- The surface on which sheets up to 1000 x 2000 mm slide to a shear's blades. It also shows their distance from the cutting line.
- Datum: x from the machine's middle, y to the rear from the cutting line, z from the table surface.
- Supports, all at z = -10: bed plate (y = -70 to -30), apron flange (y = -435 to -355), ribs at x = 0 and ±450, end plates at x = ±1030 to 1050.
- The blade's seat begins at y = -30, flush with the surface.
- Side stops, M6: x = -1026, y = -380 and -90; x = 1026, y = -190 and -90.
- Squaring arm: M8 at x = 1026, y = -410 and -250; 12 mm dowels at x = 1028, y = -390 and -270. Estimated side load 1.6 kN at its tip, y = -2250.
- A hold-down presses 4.5 kN between y = -78 and -8.
- Up to 100 kg of sheet. 60 a year.

**One plate, 2100 x 395 x 10 mm, of bare S235.** Paint would wear off under the sheets and mark them.

- **Thickness:** the arm's dowels decide it. 1.6 kN at the tip puts 1.6 x 1980 / 120 = 26 kN on the front dowel, which bears on its hole with about 220 N/mm² if neither the screws' grip nor the dowel's chamfer is counted. An 8 mm plate would be pressed beyond the steel's 235. The hold-down presses mostly above the bed.
- **Grooves every 10 mm,** from 90 to 410 mm before the cutting line. The first lies just in front of the hold-down. They are 0.15 mm deep with a round bottom, so that a sheet's edge does not catch.
- **Through threads** for stops and arm, which need no nuts underneath.
- **Front edge** broken by 0.5 mm for hands and sheets.

It is laser cut 2 mm too thick and welded on. Facing it with the whole frame then makes it flush with the blade's seat.

CAD program (OpenSCAD, mm):

```openscad
// Table top. The grooves mark the distance from the cutting line.

$fn = 96;

eps = 0.01;
pin_fit = 0.02;
edge_break = 0.5;
inner = 1050;
top_t = 10;
top_y = [-425, -30];
groove_pitch = 10;
groove_r = 5;
groove_depth = 0.15;
groove_y = [-90 : -groove_pitch : top_y[0] + groove_pitch];
fence_x = 1016;
fence_screw_in = 10;
left_stop_screw_y = [-380, -90];
right_stop_screw_y = [-190, -90];
arm_screw_y = [-410, -250];
arm_dowel_d = 12;
arm_dowel_x = 12;
arm_dowel_y = [-390, -270];

screw_x = fence_x + fence_screw_in;

// Section across the table: y to the right, z up.
module top_profile() {
    difference() {
        polygon([
            [top_y[0], -top_t],
            [top_y[1], -top_t],
            [top_y[1], 0],
            [top_y[0] + edge_break, 0],
            [top_y[0], -edge_break]
        ]);
        for (y = groove_y)
            translate([y, groove_r - groove_depth])
                circle(r = groove_r);
    }
}

// Holes through the top, in a row at x.
module drill(x, ys, d) {
    for (y = ys)
        translate([x, y, -top_t - eps])
            cylinder(d = d, h = top_t + 2 * eps);
}

difference() {
    rotate([90, 0, 90])
        linear_extrude(height = 2 * inner, center = true)
            top_profile();

    drill(-screw_x, left_stop_screw_y, 6);
    drill(screw_x, right_stop_screw_y, 6);
    drill(screw_x, arm_screw_y, 8);
    drill(fence_x + arm_dowel_x, arm_dowel_y, arm_dowel_d - pin_fit);
}
```
